This lid closes the open side of a sheet-steel control box, 114 mm deep and 240 mm high outside, and comes off for service; 300 a year. The box's walls are 1.9 mm thick and powder coated. Its top and bottom run out to the opening's edge, while front and rear stop 1.9 mm short of it. M3 screws come through top and bottom, 11 mm in from that edge, at 25 and 85 mm from the front face. The inside is crowded with air fittings, so nuts cannot be held by hand. Nothing loads the lid but the pull that removes it.

The box's front and rear edges already form a stop, so I let a flat face, 114 mm wide, rest on them and end flush with the top and bottom. The material is the same 1.9 mm DC01 as the box, laser cut.

Two lips, 18 mm deep, are bent in at top and bottom. They slide inside the box's walls with 0.5 mm of play, because two coated sheets would otherwise jam. Each lip has two 4.2 mm holes for pressed-in M3 nuts, in line with the box's screws, so nothing has to be held inside.

A lid that sits flush gives no grip. A rounded tab, 40 mm high, therefore stands out 12 mm past the rear edge to pull on.

The part in build123d (millimetres):

```python
"""Box lid. It stops on the edges of the box's front and rear; its lips go in with play, and a tab at the rear pulls it off.

It is drawn at its place in the machine: x runs into the box from the opening's edge at -470, y to the rear from the box's front face at 98, z up from the box's underside at 253.
"""

from build123d import *

CLINCH_D = 4.2  # holes for M3 clinch nuts and standoffs
SHEET_PLAY = 0.5  # beside a coated sheet
BOX_T = 1.9
BASE_X = 341
COLUMN_W = 30
BEAM_X = BASE_X + COLUMN_W
BOX_W = 86
BOX_Y = (98, 212)
BOX_Z = (253, 493)
SPACER_L = 13
BOX_RIGHT = -BEAM_X - SPACER_L
LID_SCREW_X, LID_SCREW_Y, LID_LIP, LID_TAB = BOX_RIGHT - BOX_W + 11, (123, 183), 18, (24, 40)


def on(side, level, points):
    """Places on the face that looks toward side ("+x" ... "-z") at that level; points give the other two coordinates."""
    k = "xyz".index(side[1])
    normal = [(i == k) * (1 if side[0] == "+" else -1) for i in range(3)]
    return [Plane((*p[:k], level, *p[k:]), (0, 1, 0) if k == 0 else (1, 0, 0), normal).location for p in points]


def block(x, y, z, mode=Mode.ADD):
    """A box between pairs of limits; a single number is a width about zero."""
    spans = [sorted(v) if isinstance(v, tuple) else (-v / 2, v / 2) for v in (x, y, z)]
    with Locations(tuple(low for low, _ in spans)):
        Box(*(high - low for low, high in spans), align=Align.MIN, mode=mode)


def rod(d, z0, z1, places=((0, 0),), mode=Mode.ADD):
    with Locations(*places), Locations((0, 0, (z0 + z1) / 2)):
        Cylinder(d / 2, abs(z1 - z0), mode=mode)


def drill(places, d, depth):
    rod(d, -depth, 0, places, Mode.SUBTRACT)


def slab(size, radius, z0, z1, places=((0, 0),), mode=Mode.ADD):
    """A plate or window with round corners."""
    with BuildSketch(Plane.XY.offset(z0), mode=Mode.PRIVATE) as outline:
        RectangleRounded(*size, radius)
    solid = extrude(outline.sketch, z1 - z0, mode=Mode.PRIVATE)
    with Locations(*places):
        add(solid, mode=mode)


def drawn(face, axis, start, end, mode=Mode.ADD):
    """A section, given in the other two coordinates, extruded along an axis."""
    plane = {"x": Plane.YZ.offset(start), "y": Plane.XZ.offset(-start), "z": Plane.XY.offset(start)}[axis]
    extrude(plane * face, end - start, dir=tuple(float(axis == a) for a in "xyz"), mode=mode)


def folded(outside, t):
    """The section of a sheet whose outside turns left through these points."""
    points = [Vector(*p) for p in outside]
    left = [Vector(0, 0, 1).cross(b - a).normalized() for a, b in zip(points, points[1:])]
    inside = [p + (a + b) * (t / (1 + a.dot(b))) for p, a, b in zip(points, [left[0], *left], [*left, left[-1]])]
    with BuildSketch(mode=Mode.PRIVATE) as face:
        Polygon(*points, *reversed(inside), align=None)
        for bends, radius in ((points[1:-1], 2 * t), (inside[1:-1], t)):
            fillet([v for v in face.vertices() if any((Vector(v) - p).length < 1e-3 for p in bends)], radius)
    return face.sketch


def lid_screws(inset):
    points = [(LID_SCREW_X, y) for y in LID_SCREW_Y]
    return on("-z", BOX_Z[0] + inset, points) + on("+z", BOX_Z[1] - inset, points)


inset = BOX_T + SHEET_PLAY
left, low, top = BOX_RIGHT - BOX_W, BOX_Z[0] + inset, BOX_Z[1] - inset
with BuildPart() as lid:
    drawn(folded([(left + LID_LIP, top), (left, top), (left, low), (left + LID_LIP, low)], BOX_T), "y", BOX_Y[0] + inset, BOX_Y[1] - inset)
    block((left, left + BOX_T), BOX_Y, (low + 3 * BOX_T, top - 3 * BOX_T))
    slab(LID_TAB, 6, 0, BOX_T, on("+x", left, [(BOX_Y[1], sum(BOX_Z) / 2)]))
    drill(lid_screws(inset), CLINCH_D, BOX_T)

result = lid.part
```
